A pair of these holds the hinge pin of a tilting knife carrier on a tree-pruning head. Datum: the pin's axis, which is level.
- Pin: 16 mm. The carrier's hinge is 24 mm wide and swings between the pair, which stands 24.4 mm apart.
- Above and below: two aluminium deck plates, with faces 22 mm above and 42 mm below the axis. The upper deck has metal only from 11 mm ahead of the axis rearward.
- Ahead: the carrier's flange swings with it, its back always 19 mm from the axis.
- Worst load, a 35 mm branch on one side knife: 4.3 kN down and 1.5 kN fore and aft on each piece, plus 8.4 kN of side thrust on one of them.
- Swing 5° in, 15° out. Rain, resin and chips.
- 80 a year.

Side thrust decides this plate, not the weight on the pin. Fixed to both decks, it is a beam of 64 mm span, pushed 22 mm from its upper end. The upper edge sees 8.4 kN × 22 × 42² / 64² = 80 N m. A width of 39 mm and a thickness of 10 mm give 650 mm³, so 122 MPa. At 6 mm it would be about 340 MPa, beyond the 240 MPa of 6061-T6.

I laser-cut it from 10 mm plate and weld it between the decks. The welded frame is then solution treated, straightened and aged to T6. The plate needs this: beside a weld left as it is, 6061 yields at about 115 MPa, less than the 122 MPa at the upper edge. It runs from 11 mm ahead of the pin, where the upper deck's metal starts, to 28 mm behind.

Round the pin the front edge swells to a 17 mm radius. That leaves 9 mm of metal ahead of the hole and 2 mm to the swinging flange. With the fore-and-aft load added, the pin bears at 4.55 kN / (16 × 10) = 28 MPa.

Both lugs are drilled and reamed in line after welding and heat treatment, because the heat would pull separately finished holes out of line.

The part in build123d (millimetres):

```python
"""Stem lug: x runs rearward, y up; the origin lies midway between the decks, 10 mm below the pin's axis."""

from build123d import *

DECK_T, DECK_Z, DECK_GAP = 6, 182, 64
CYLINDER_Z = DECK_Z + DECK_T + DECK_GAP / 2
STEM_P = 150
STEM_Z = 230
STEM_BUSH = (16, 18, 12, 24, 1)
LUG_P = (139, 178)
LUG_T = 10
LUG_EYE = 17

with BuildPart() as lug:
    with BuildSketch():
        with Locations((sum(LUG_P) / 2 - STEM_P, 0)):
            Rectangle(LUG_P[1] - LUG_P[0], DECK_GAP)
        with Locations((0, STEM_Z - CYLINDER_Z)):
            Circle(LUG_EYE)
            Circle(STEM_BUSH[0] / 2, mode=Mode.SUBTRACT)
    extrude(amount=LUG_T)

result = lug.part
```
